We need the member that carries the foot of an engine stand's post, 3,000 a year. Datum: its centre, on the stand's middle line.

It is welded between two upright cheek plates, which stand 163 mm from datum on each side, measured on its centre line, and spread forwards at 5.6° each. The post's foot plate, 140 mm across the stand by 72 mm fore and aft, lies on its top face 25 mm above datum. Two M12 bolts, 53 mm left and right, go right through. The foot plate has an 8 mm drain hole in its middle that must lead out below.

The post is 50 mm wide. At the rated load it pushes down with 23.9 kN and rearwards with 7.1 kN; proof load is 1.5 times that, without general yielding. The foot may be taken as free to rock fore and aft.

The load comes down near the middle of a 326 mm span, so this is a beam. I use 70 × 50 × 4 tube in S355, laid flat, which also supports nearly the whole 72 mm depth of the foot plate.

With its ends taken as free to tilt, it sees 11.95 kN × 138 mm = 1,650 N m. At the drain hole that is 139 MPa, and the rearward push adds about 30. The total of about 170 becomes 255 at proof load. A 50 mm square tube of the same wall would reach about 365 and yield.

Both ends are mitred 5.6° to lie flat on the cheeks for welding. Two 13 mm holes, 106 mm apart, pass through top and bottom for the bolts. An 8 mm hole between them, also right through, drains the post and the member. It is sawn and drilled in a jig.

The part in CadQuery (millimetres):

```python
"""Crossmember."""

from math import radians, tan
import cadquery as cq

TUBE = 50
MEMBER_TUBE = (70, TUBE, 4, 6)
STRIP = 6
CLEARANCE = 90  # floor to the underside of the tubes
BASE_Z = CLEARANCE + TUBE / 2
STUB_X = 166
SPLAY = 6
CHEEK_AT = 85
FLARE = 0.4  # the cheeks open toward the mouth, so that the leg swings freely between them
DRAIN = 8  # through foot plate and crossmember; it vents and drains post and crossmember
POST_Y = -307
FOOT_BOLTS = 106
M12_HOLE = 13


def cradle(side, at=0, across=0, up=0):
    """A place on the line of one stub and leg, with -y toward the leg's tip."""
    stub = cq.Location((side * STUB_X, -TUBE / 2, BASE_Z), (0, 0, side * SPLAY))
    return stub * cq.Location((across, -at, up))


def cheek_face(side, hand):
    """The rear end of a cheek's face toward the stub, with -y along the cheek."""
    return cradle(side, CHEEK_AT, hand * TUBE / 2) * cq.Location((0, 0, 0), (0, 0, hand * FLARE))


def member_length():
    """Between the inner cheeks, on the crossmember's centre line."""
    x, y, _ = (cheek_face(1, -1) * cq.Location((-STRIP, 0, 0))).toTuple()[0]
    return 2 * (x + (y - POST_Y) * tan(radians(SPLAY - FLARE)))


def rounded_bar(w, h, r, length):
    return cq.Workplane("YZ").rect(w, h).extrude(length / 2, both=True).edges("|X").fillet(r)


def box_section(w, h, wall, r, length):
    inside = rounded_bar(w - 2 * wall, h - 2 * wall, r - wall, length)
    return rounded_bar(w, h, r, length).cut(inside)


half = member_length() / 2
depth = MEMBER_TUBE[0]
slant = depth * tan(radians(SPLAY - FLARE))

# the mitred ends, seen from above
outline = (
    cq.Workplane("XY")
    .polyline([
        (-half - slant, -depth),
        (half + slant, -depth),
        (half - slant, depth),
        (-half + slant, depth),
    ])
    .close()
    .extrude(TUBE, both=True)
)

result = (
    box_section(*MEMBER_TUBE, 4 * half)
    .intersect(outline)
    .faces(">Z").workplane(origin=(0, 0, 0))
    .rarray(FOOT_BOLTS, 1, 2, 1)
    .hole(M12_HOLE)
    .faces(">Z").workplane(origin=(0, 0, 0))
    .hole(DRAIN)
)
```
